- Hand nut that clamps a catheter sheath where it enters a water tank; used with wet fingers.
- Datum: the open end of an acrylic boss, 20 across, with an M14 × 1 inner thread 8.5 deep.
- In the boss lies a slit nylon ferrule. Its cone starts 8.5 below the boss's end, 10.4 across, and narrows outward at 15° a side over 4.
- The 7 mm sheath passes through the middle.
- It must hold the sheath against 60 N, yet close the ferrule by no more than 0.3 in diameter, however hard it is turned.
- Salt water, rinsed off after use.
- 20 per year.

Overtightening is the danger here, so the nut carries its own stop. It first bears on the ferrule with its shoulder 0.5 mm off the boss. Half a turn later the shoulder lands, and the ferrule has closed by 2 × 0.5 × tan 15° = 0.27 mm.

The inner cone has the ferrule's 15° and opens to 9.9 mm at the nose. It runs into a 7.2 mm bore that clears the sheath. The M14 × 1 thread covers 6 mm of the 8 mm nose; a relief 2 mm long behind it lets the shoulder seat.

The nut is turned from PPSU. It is tough, stands salt water and is kinder to an acrylic thread than metal would be. Fingers get a body 17 mm across and 26 mm long, with two flats 15 mm apart over the first 13 mm. A shallow ring groove runs round it near the outer end.

The part in build123d (millimetres):

```python
"""Gland nut."""

import math
from build123d import *

GLAND_L = 19
GLAND_BORE = 7.2
GLAND_THREAD = 14
GLAND_DEPTH = 13
GLAND_NUT_D = 17
GLAND_NUT_L = 26
GLAND_FLATS = 15
GLAND_FLATS_L = 13
GLAND_RELIEF = (12.6, 2)
GLAND_MARK = (16, 21, 1)  # ring groove: diameter, place, width
GLAND_NOSE_L, GLAND_GAP = 8, 0.5  # the nut bears on the ferrule; half a turn on, its shoulder stops on the boss, with the ferrule closed by 0.27
FERRULE_FLANGE, FERRULE_CONE, FERRULE_ANGLE = (12.6, 1.5), (10.4, 4), 15  # 150 N from the fingers give 60 N of grip
GLAND_GROOVE = 3
LOW = (Align.CENTER, Align.CENTER, Align.MIN)


def rounded(corners, mirrored=False):
    """A sketch through corners (u, v) or (u, v, radius); mirrored: they give the half at u > 0."""
    corners = [*corners, *[(-c[0], *c[1:]) for c in corners[::-1]]] if mirrored else corners
    with BuildSketch() as outline:
        area = sum(a[0] * b[1] - b[0] * a[1] for a, b in zip(corners, [*corners[1:], corners[0]]))
        Polygon(*[c[:2] for c in corners[::1 if area > 0 else -1]], align=None)
        for u, v, radius in (c for c in corners if len(c) == 3):
            fillet(outline.vertices().sort_by_distance((u, v, 0))[0], radius)
    return outline.sketch


def turned(steps, axis=Axis.X):
    """A solid of revolution through the points (along the axis, diameter)."""
    with BuildPart() as body:
        with BuildSketch(Plane.XZ):
            add(rounded([(a, d / 2) if axis == Axis.X else (d / 2, a) for a, d in steps]))
        revolve(axis=axis)
    return body.part


FERRULE_SEAT = GLAND_L - GLAND_DEPTH + GLAND_GROOVE  # the step in the boss that carries the ferrule's flange; heights in the boss count from the tank's wall, 19 below the open end


def ferrule_d(z):
    """The cone of ferrule and nut at a height in the boss."""
    return FERRULE_CONE[0] - 2 * (z - FERRULE_SEAT - FERRULE_FLANGE[1]) * math.tan(math.radians(FERRULE_ANGLE))


GLAND_MOUTH = ferrule_d(GLAND_L + GLAND_GAP - GLAND_NOSE_L)
GLAND_CONE_L = (GLAND_MOUTH - GLAND_BORE) / 2 / math.tan(math.radians(FERRULE_ANGLE))

nose, (root, relief_l), (mark_d, mark, mark_w) = -GLAND_NOSE_L, GLAND_RELIEF, GLAND_MARK
with BuildPart() as nut:
    add(turned([(nose + GLAND_CONE_L, GLAND_BORE), (nose, GLAND_MOUTH), (nose, GLAND_THREAD - 1), (nose + 0.5, GLAND_THREAD), (-relief_l, GLAND_THREAD), (-relief_l, root), (0, root), (0, GLAND_NUT_D),
                (mark, GLAND_NUT_D), (mark, mark_d), (mark + mark_w, mark_d), (mark + mark_w, GLAND_NUT_D), (GLAND_NUT_L - 1.5, GLAND_NUT_D), (GLAND_NUT_L, GLAND_NUT_D - 3), (GLAND_NUT_L, GLAND_BORE)], Axis.Z))
    with PolarLocations(GLAND_FLATS / 2 + 2, 2):
        Box(4, GLAND_NUT_D, GLAND_FLATS_L, align=LOW, mode=Mode.SUBTRACT)

result = nut.part
```
